Cooling air enters a silenced generator through slots in its end wall. Noise leaves by the same way, unless something stands behind the slots. That is this part's job.

Distances are from the end wall's inner face and the set's centre line; heights are from the ground.
- The slots fill a field 368 mm to each side, from 385 to 1,121 mm high. Seen square on, all of it must be covered.
- Air flow is 1.5 m³/s; at least 0.27 m² must stay open round or through the part.
- A sheet of sound-absorbing foam, 25 mm thick, goes on the face toward the slots.
- The alternator's nearest screw heads are 154 mm from the wall, and move by 2 mm.
- The 2 mm mild-steel wall is free for fastening out to 430 mm each side.
- Some rain gets in.
- 300 a year.

The cover has to stand off the wall, as deep as the alternator allows, and let air out on every side. A hat-shaped fold gives that in one sheet: a back, two sides and two feet. I take 2 mm DC01, laser cut and folded, then welded to the wall and powder coated.

The back's outer face is 147 mm from the wall, 7 mm short of the screw heads. It is 792 mm wide inside and runs from 360 to 1,122 mm high, so it covers the whole slot field. The feet are 28 mm wide and end at 424 mm.

Top and bottom stay open. With the foam on, 120 mm of depth remain, or 0.095 m² at each end. That makes 0.19 m², which is too little. So each side gets three windows of 90 x 210 mm, which add 0.11 m². The total is 0.30 m², and the air passes at 5 m/s. The windows' corners are rounded to 10 mm.

CAD program (CadQuery, mm):

```python
"""Inlet baffle. x = 0 is the end wall's inner face; z = 0 is the baffle's lower edge, 360 above the ground."""

import cadquery as cq

SHEET = 2
BAFFLE_ZS, BAFFLE_Y, BAFFLE_DEPTH, BAFFLE_FOOT = (360, 1122), 396, 145, 28  # behind all of the inlet
BAFFLE_WINDOW, BAFFLE_WINDOW_X, BAFFLE_WINDOWS = (90, 210), 68, 3  # in each of its sides


def upright_edges(body, corners):
    """The upright edges at corners (x, y), on both sides of the baffle."""
    return body.edges("|Z").filter(lambda e: (round(e.Center().x), round(abs(e.Center().y))) in corners)


height = BAFFLE_ZS[1] - BAFFLE_ZS[0]

# The folded sheet: one face through the corners, then the other face back
face = [
    (0, BAFFLE_Y + BAFFLE_FOOT),
    (0, BAFFLE_Y),
    (BAFFLE_DEPTH, BAFFLE_Y),
    (BAFFLE_DEPTH, -BAFFLE_Y),
    (0, -BAFFLE_Y),
    (0, -BAFFLE_Y - BAFFLE_FOOT),
]
back = [
    (SHEET, -BAFFLE_Y - BAFFLE_FOOT),
    (SHEET, -BAFFLE_Y - SHEET),
    (BAFFLE_DEPTH + SHEET, -BAFFLE_Y - SHEET),
    (BAFFLE_DEPTH + SHEET, BAFFLE_Y + SHEET),
    (SHEET, BAFFLE_Y + SHEET),
    (SHEET, BAFFLE_Y + BAFFLE_FOOT),
]
baffle = cq.Workplane("XY").polyline(face + back).close().extrude(height)

# Bends have an inside radius of one thickness
inside = [(SHEET, BAFFLE_Y + SHEET), (BAFFLE_DEPTH, BAFFLE_Y)]
outside = [(0, BAFFLE_Y), (BAFFLE_DEPTH + SHEET, BAFFLE_Y + SHEET)]
baffle = upright_edges(baffle, inside).fillet(SHEET)
baffle = upright_edges(baffle, outside).fillet(2 * SHEET)

windows = (
    cq.Workplane("XZ", origin=(BAFFLE_WINDOW_X, 0, height / 2))
    .rarray(1, height / BAFFLE_WINDOWS, 1, BAFFLE_WINDOWS)
    .rect(*BAFFLE_WINDOW)
    .extrude(BAFFLE_Y + SHEET, both=True)
    .edges("|Y")
    .fillet(10)
)

result = baffle.cut(windows)
```
